- Joins a robot's forearm tube to the cast bend at its elbow.
- Datum: the face of the bend's port, 110 mm across; plus is toward the tube.
- Port: 96 mm bore, with eight radial countersunk holes for M5 × 14 at −8, the first 22.5° from a 3 mm dowel. The dowel stands 3 mm out of the face at 51.3 mm radius.
- Tube: 70 mm outside with a 3 mm wall, starting at +26. As drawn tube, its bore may be 0.4 mm off. It has four 5.5 mm holes at +41, 45° from the dowel.
- Four cables up to 2.6 mm thick pass through.
- Load: 200 N m of bending at the elbow's peak torque.
- Dust must not get in at the port.
- 60 a year.

The piece has to step from a 96 mm bore down to a 70 mm tube within 26 mm. I turn it from 6061-T6, with a 4 mm collar of 105 mm against the port and a 22 mm cone down to the tube. The bore narrows with it, from 80 to 50 mm, which saves weight.

The 95.96 mm spigot enters the port by 16 mm. Its 8 mm wall gives thread to the eight M5 screws, whose tips stop 0.5 mm short of the hollow. An O-ring groove lies close behind the collar, and a 3.05 mm notch takes the dowel.

On the tube's side, a plug 63.5 mm across and 30 mm long leaves a 0.25 mm line of epoxy all round, which takes up the tube's tolerance. Four M5 screws back the bond. Bending isn't critical: 200 N m on the plug's 15.5 cm³ gives about 13 MPa.

The part in FreeCAD (millimetres):

```python
"""Forearm root."""

import FreeCAD as App
import Part
from FreeCAD import Vector


class Joint:
    """One size of joint. Its z runs from the coupling face, through gear and motor, to the cap."""

    def __init__(self, port, spigot, deep, radial):
        self.port = port            # across the port
        self.spigot = spigot        # across the spigot that enters a port
        self.deep = deep            # length of that spigot
        self.radial = radial        # coupling screws: count, thread, length
        self.hollow = port - 2 * radial[2] - 2      # bore of a spigot


MIDDLE = Joint(port=110, spigot=96, deep=16, radial=(8, 5, 14))
SLIP = 0.04
WIDE = 0.1                  # play of a pilot over 100 mm, whose seat is milled and not bored
NOTCH = (3.05, 5)
FORE_TUBE = 70
TUBE_WALL = 3
PLUG, COLLAR = 30, 4        # a tube end: length in the tube, and of its collar
BOND = 0.25                 # epoxy line round it, which takes up the 0.4 that the bore of drawn tube (EN 754-7) may be off
TAPER = 22                  # length of the cone from a link's root to its tube


def outline(*corners):
    """Half section of a turned piece, from corners (diameter, z) or (diameter, z, chamfer)."""
    spots, points = [Vector(c[0] / 2, 0, c[1]) for c in corners], []
    for k, (corner, spot) in enumerate(zip(corners, spots)):
        near = (spots[k - 1], spots[(k + 1) % len(spots)])
        points += [spot + (other - spot).normalize() * corner[2] for other in near] if len(corner) > 2 else [spot]
    return Part.Face(Part.makePolygon(points + points[:1]))


def on_round(across, z, angle):
    """A place on a round face, looking outward."""
    turn = App.Placement(Vector(0, 0, 0), App.Rotation(Vector(0, 0, 1), angle))
    return turn * App.Placement(Vector(across / 2, 0, z), App.Rotation(Vector(0, 1, 0), 90))


def around(count, across, z):
    return [on_round(across, z, (k + 0.5) * 360 / count) for k in range(count)]


def drilled(shape, places, across, depth):
    """Cuts a hole at each place, down its z."""
    drill = Part.makeCylinder(across / 2, depth, Vector(0, 0, -depth))
    return shape.cut([drill.transformed(place.toMatrix()) for place in places])


def pilot_for(seat):
    return seat - (WIDE if seat > 100 else SLIP)


def spigot(j):
    """Corners of the spigot that enters a port, with the groove of its O-ring."""
    across, groove = pilot_for(j.spigot), j.spigot - 2.5
    return (j.hollow, -j.deep, 0.5), (across, -j.deep, 1), (across, -3.5), (groove, -3.5), (groove, -1.5), (across, -1.5), (across, 0)


def spigot_threads(shape, j):
    return drilled(shape, around(j.radial[0], j.spigot, -j.deep / 2), j.radial[1], (j.spigot - j.hollow) / 2 + 1)


def port_dowel(j):
    return Vector(j.spigot / 2 + 3.3, 0, 0)


def spigot_notch(shape, j):
    """Takes the port's dowel, so that the radial holes line up, and in one way only."""
    dowel, r = port_dowel(j), NOTCH[0] / 2
    left, right = dowel + Vector(0, r, 0), dowel + Vector(0, -r, 0)
    out = Vector(2 * NOTCH[0], 0, 0)
    arc = Part.Arc(left, dowel + Vector(-r, 0, 0), right).toShape()
    sides = Part.makePolygon([right, right + out, left + out, left])
    notch = Part.Face(Part.Wire([arc] + sides.Edges))
    return shape.cut(notch.extrude(Vector(0, 0, NOTCH[1])))


def tube_screws(across, z):
    return around(4, across, z)


j = MIDDLE
tube = FORE_TUBE
cone = TAPER

start, plug = COLLAR + cone, tube - 2 * (TUBE_WALL + BOND)
bore = min(tube - 2 * TUBE_WALL - 14, j.hollow)
profile = outline(*spigot(j), (j.spigot + 9, 0, 0.3), (j.spigot + 9, COLLAR), (tube, start), (plug, start), (plug, start + PLUG, 1),
                  (bore, start + PLUG, 0.5), (bore, start), (j.hollow, 0))
end = profile.revolve(Vector(0, 0, 0), Vector(0, 0, 1), 360)
end = spigot_threads(end, j)
end = spigot_notch(end, j)
end = drilled(end, tube_screws(plug, start + PLUG / 2), 5, (plug - bore) / 2 + 1)

result = end
Part.show(result)
```
